Cleaners reach into a robot's waste tank through a hatch that this part closes, and they lift it off by hand. From the middle of the hatch on the tank's top face, with x across, y rearward and z up, the hatch is 110 mm by 210 mm, with corner radii of 54 mm in front and 20 mm behind, and a foam ring 7.5 mm wide and 3 mm thick lies round it, 0.5 mm outside its edge; the screws under the robot's lid come down to 13 mm above the tank, a float valve reaches up to z −11, and a debris basket, whose rim is at z −8 and whose closed side is at x −35 from y 71 rearward, must be kept from sliding toward −x off its pipe. Suction in the tank reaches 12 kPa, and 1,500 covers are needed a year.

Suction holds the cover down: 12 kPa over about 21,700 mm² is 260 N. It needs no latch, but it must not sag. It is moulded in ABS as a dished plug, 8 mm deep, with a 2.5 mm flange that presses on the foam and 0.8 mm of clearance in the hatch.

Five ribs cross the hollow, 35 mm apart. Taken as a strip 35 mm wide over the 110 mm span, the bare 2.5 mm floor would sag about 7.6 mm; with its rib, about 0.8 mm. The ribs end below the flange's top, so they are finger grips that take no height under the lid.

A tab, 16 mm wide and 2 mm thick, hangs 9 mm below the plug. It stands 1 mm behind the basket's closed side and holds the basket on its pipe. The plug's sides have 3 degrees of draft, which also guides it into the hatch.

The part in FreeCAD (millimetres):

```python
"""Tank cover. Here the middle of the hatch lies at x = -117, y = -11, and z = 0 is the top of the foam, 3 mm above the tank."""

import FreeCAD as App
import Part
from FreeCAD import Vector
from math import radians, sin, tan

Z = Vector(0, 0, 1)


def outline(corners, z=0):
    """A closed wire through (u, v) or (u, v, corner radius)."""
    points, turns = [Vector(c[0], c[1], z) for c in corners], []
    for k, (p, c) in enumerate(zip(points, corners)):
        if len(c) < 3 or not c[2]:
            turns.append((p, None, p))
            continue
        a, b = (points[k - 1] - p).normalize(), (points[(k + 1) % len(points)] - p).normalize()
        half = a.getAngle(b) / 2
        run = c[2] / tan(half)
        turns.append((p + a * run, p + (a + b).normalize() * (c[2] / sin(half) - c[2]), p + b * run))
    edges = []
    for (start, middle, end), (following, _, _) in zip(turns, turns[1:] + turns[:1]):
        if middle is not None:
            edges.append(Part.Arc(start, middle, end).toShape())
        if (following - end).Length > 1e-6:
            edges.append(Part.LineSegment(end, following).toShape())
    return Part.Wire(edges)


def oblong(w, h, r=0, u=0, v=0):
    return [(u + a * w / 2, v + b * h / 2, r) for a, b in ((-1, -1), (1, -1), (1, 1), (-1, 1))]


def edges_at(form, z):
    """The edges of a form that lie at a height."""
    return [e for e in form.Edges if abs(e.CenterOfMass.z - z) < 1e-4]


def moulding(outside, inside):
    """A moulded piece is what lies between the cavity's form and the core's."""
    return outside.cut(inside).removeSplitter()


def steps_between(low, high, count):
    return [low + (high - low) * k / count for k in range(count + 1)]


def grown(corners, by):
    """An anticlockwise outline moved outward."""
    points, result = [Vector(c[0], c[1], 0) for c in corners], []
    for k, (p, c) in enumerate(zip(points, corners)):
        a, b = (p - points[k - 1]).normalize().cross(Z), (points[(k + 1) % len(points)] - p).normalize().cross(Z)
        q = p + (a + b) * (by / (1 + a.dot(b)))
        result.append((q.x, q.y, max(c[2] + by * (1 if a.cross(b).z > 0 else -1), 0.3)) if len(c) > 2 and c[2] else (q.x, q.y))
    return result


HOSE = (-64, 86)
THIN = 2  # wall of the inner mouldings


def drafted(plan, z0, z1, draft):
    """A plan that is drawn from z0 to z1, and narrows on its way by the draft."""
    return Part.makeLoft([outline(plan, z0), outline(grown(plan, -abs(z1 - z0) * tan(radians(draft))), z1)], True, True)


HATCH = [(-172, -116, 54), (-62, -116, 54), (-62, 94, 20), (-172, 94, 20)]  # an arm goes in ahead of the float; float and basket pull out through it
BASKET_PLAN = oblong(62, 50, 6, HOSE[0] - 57, HOSE[1] - 1)
GASKET_W = 8
COVER_WALL, COVER_DEPTH, COVER_TAB = 2.5, 8, 9


def tank_cover_forms():
    """A dished plug with a flange at z = 0; the ribs across its hollow stiffen it against the suction, and are its grips."""
    plug = grown(HATCH, -0.8)

    outside = drafted(plug, 0, -COVER_DEPTH, 3)
    outside = outside.makeFillet(1.5 * COVER_WALL, edges_at(outside, -COVER_DEPTH))
    flange = Part.Face(outline(grown(HATCH, GASKET_W + 0.5))).extrude(Vector(0, 0, COVER_WALL))
    outside = outside.fuse(flange).removeSplitter()
    # the plug's edges under the flange lie within the hatch, the flange's own rim outside it
    root = [e for e in edges_at(outside, 0)
            if all(HATCH[0][0] < v.X < HATCH[1][0] and HATCH[0][1] < v.Y < HATCH[2][1] for v in e.Vertexes)]
    outside = outside.makeFillet(COVER_WALL / 2, root)
    tab = drafted(oblong(THIN, 16, 0, BASKET_PLAN[0][0] - THIN, HOSE[1] - 10), -COVER_DEPTH, -COVER_DEPTH - COVER_TAB, 2)  # keeps the basket on its spigot
    outside = outside.fuse(tab).removeSplitter()

    inside = drafted(grown(plug, -COVER_WALL), COVER_WALL + 1, COVER_WALL - COVER_DEPTH, 3)
    for y in steps_between(HATCH[0][1], HATCH[2][1], 6)[1:-1]:
        profile = outline([(y - 1.2, -COVER_DEPTH), (y + 1.2, -COVER_DEPTH), (y + 0.9, COVER_WALL - 0.5, 0.8), (y - 0.9, COVER_WALL - 0.5, 0.8)])
        rib = Part.Face(profile).extrude(Vector(0, 0, HATCH[1][0] - HATCH[0][0]))
        # stand the profile up in (y, z), so that the rib runs along x
        rib.Placement = App.Placement(Vector(HATCH[0][0], 0, 0), App.Rotation(Vector(1, 1, 1), 120))
        inside = inside.cut(rib)
    inside = inside.removeSplitter()
    inside = inside.makeFillet(COVER_WALL / 2, edges_at(inside, COVER_WALL - COVER_DEPTH))
    return outside, inside


result = moulding(*tank_cover_forms())
Part.show(result)
```
